On each side of a warehouse robot, one upright wall joins drive wheel, lift and welded frame; 400 are needed a year. From the ground under the wheel axis (x rearward, z up, mm) it takes a 110 mm gearmotor case at (0, 100) with eight M6 on a 125 mm circle, a 25 mm rocker axle at (-284, 125), a vertical rail 20 wide on its inner face at x -105 from z 44 to 204 with M6 screws at z 64, 124 and 184, M8 x 1 sensors at (-133, 89) and (-133, 159), a 34.5 mm cable sleeve seat at (-222, 70), M5 mudguard screws at (±56, 170), and two 14 mm posts on top at z 184, x -30 and 100. A 35 mm buffer on the hinged rear frame, at (112, 100), must stop after swinging 3.5° either way about the wheel axis. The floor plate's top is at z 35 and ends at x 60; the rear frame's floor, level with it, swings under the wall from x 104; a castor's top plate rests on the wall at z 105, ahead of x -320. The wheel brings 3.5 kN, the axle up to 7 kN.

Bores for gearmotor and axle must line up with those in the opposite wall, and welding would spoil that. So the plate is a laser blank of S355, welded in first; then both walls are bored, and the rail seats milled in the same fixture. Three 9 mm holes serve for clamping.

At 20 mm thick, the axle's 7 kN press on its bore with 7,000/(25 × 20) = 14 MPa, and the M6 and M5 threads go right through.

The rail lies in a seat 2 mm deep and 24 mm wide, whose front wall is its datum shoulder. A matching seat outside takes the screw heads and leaves 16 mm between.

The buffer's slot is 35 + 2 × 112 × sin 3.5° = 48.7 mm high and 37 mm wide, so the buffer meets its ends and not its sides. Under the 110 mm bore only 10 mm of wall remain, but there the floor plate is welded on.

The model, in CadQuery:

```python
"""Side plate. Carries a wheel reducer, a guide rail and the front rocker's axle; its slot stops the chassis hinge. The rail lies in the inner seat, its screws in the outer.
Drawn flat: x is rearward and y is up, from the ground under the wheel axis; z runs through the thickness."""

import math
import cadquery as cq


def sin(a):
    return math.sin(math.radians(a))


def cos(a):
    return math.cos(math.radians(a))


def circle_of(radius, count, first=0.0, about=(0, 0)):
    return [(about[0] + radius * cos(first + 360 * k / count), about[1] + radius * sin(first + 360 * k / count)) for k in range(count)]


def across_y(half):
    return [*half, *[(-x, y, *r) for x, y, *r in half[::-1]]]


CLEAR = {3: 3.4, 4: 4.5, 5: 5.5, 6: 6.6, 8: 9.0, 10: 11.0}  # ISO 273 medium
LEAD_IN = 0.5
CLEARANCE, FLOOR_T = 25, 10
FLOOR = CLEARANCE + FLOOR_T
WHEEL_D = 200
AXLE_Z = WHEEL_D / 2
TRIM_EARS = across_y([(56, 70)])
THICK = 20
SIDE_TOP = 184
HINGE = (0, AXLE_Z)
STOP_PIN = (112, AXLE_Z)
HINGE_SWING = 3.5
BUFFER_D = 35
STOP_SLOT = (round(BUFFER_D + 2 * math.dist(HINGE, STOP_PIN) * sin(HINGE_SWING), 1), BUFFER_D + 2)
FRONT_FLOOR_END = 60
CASTOR_H = 105
CABLE_HOLE, CABLE_HOLE_D = (-222, 70), BUFFER_D - 0.5
PIN_D = 25
REDUCER_D = 110
REDUCER_BOLTS = circle_of(62.5, 8, 22.5)
STROKE = 70
ROCKER_X = (-284, 170)
ROCKER_Z = 125
GUIDE_X = -105
GUIDE_Z = 89
GUIDE_RAIL = 160
GUIDE_PITCH = 60
RAIL_HOLES, RAIL_W = [(k * GUIDE_PITCH, 0) for k in (-1, 0, 1)], 20
RAIL_SEAT_W, RAIL_SEAT, RAIL_SEAT_R = 24, 2, 4  # its front wall is the rail's datum shoulder
GUIDE_TOP = GUIDE_Z + (STROKE + GUIDE_RAIL) / 2
GUIDE_BOLTS = [(GUIDE_X, GUIDE_Z + STROKE / 2 + along) for along, _ in RAIL_HOLES]
PROXES = [(GUIDE_X - 28, GUIDE_Z + lift) for lift in (0, STROKE)]  # sensors, level with the disc on the rail's carriage at each end of its travel; it covers them at any fold of the chassis


def moved(points, by):
    return [(x + by[0], y + by[1]) for x, y in points]


def ease(part, diameter, size=LEAD_IN):
    """A lead-in on both ends of each bore of that diameter."""
    return part.edges("%CIRCLE").filter(lambda e: abs(2 * e.radius() - diameter) < 1e-3).chamfer(size)


SIDE_PLATE_TAPS = {5: moved(TRIM_EARS, (0, AXLE_Z)), 6: moved(REDUCER_BOLTS, (0, AXLE_Z))}
SIDE_PLATE_SEATS = {REDUCER_D: [HINGE], PIN_D: [(ROCKER_X[0], ROCKER_Z)]}
SIDE_PLATE_CLAMPING = [(-300, 62), (-172, 120), (112, 158)]


def rail_seat():
    """It runs out through the side plate's top edge."""
    return (
        cq.Workplane("XY")
        .center(GUIDE_X + (RAIL_SEAT_W - RAIL_W) / 2, GUIDE_TOP - GUIDE_RAIL / 2 + RAIL_SEAT_R)
        .rect(RAIL_SEAT_W, GUIDE_RAIL + 4 * RAIL_SEAT_R)
        .extrude(RAIL_SEAT)
        .edges("|Z")
        .fillet(RAIL_SEAT_R)
    )


def side_plate_blank():
    """The outline through (x, y, corner radius), extruded."""
    points = [(-343, FLOOR, 0), (FRONT_FLOOR_END, FLOOR, 0), (FRONT_FLOOR_END + 10, FLOOR + 10, 5), (145, FLOOR + 15, 25), (145, SIDE_TOP, 25), (-60, SIDE_TOP, 10), (-80, GUIDE_TOP, 10),
              (-150, GUIDE_TOP, 15), (-205, 148, 20), (-250, 148, 20), (-268, 157, 20), (-314, 157, 25), (-314, CASTOR_H, 4), (-343, CASTOR_H, 0)]
    blank = cq.Workplane("XY").polyline([(x, y) for x, y, _ in points]).close().extrude(THICK)
    for x, y, r in points:
        if r:
            blank = blank.edges(cq.selectors.NearestToPointSelector((x, y, THICK / 2))).fillet(r)
    return blank


plate = side_plate_blank()
for z in (0, THICK - RAIL_SEAT):
    plate = plate.cut(rail_seat().translate((0, 0, z)))

plate = plate.faces(">Z").workplane(origin=(0, 0, THICK))
for d, points in SIDE_PLATE_SEATS.items():
    plate = ease(plate.pushPoints(points).hole(d), d)

plate = (
    plate.pushPoints([STOP_PIN]).slot2D(*STOP_SLOT, 90).cutThruAll()
    .pushPoints([CABLE_HOLE]).hole(CABLE_HOLE_D)
    .pushPoints(GUIDE_BOLTS).hole(CLEAR[6])
    .pushPoints(SIDE_PLATE_CLAMPING).hole(CLEAR[8])
    .pushPoints(PROXES).hole(8)  # M8 x 1
)
for d, points in SIDE_PLATE_TAPS.items():
    plate = plate.pushPoints(points).hole(d)

result = plate
```
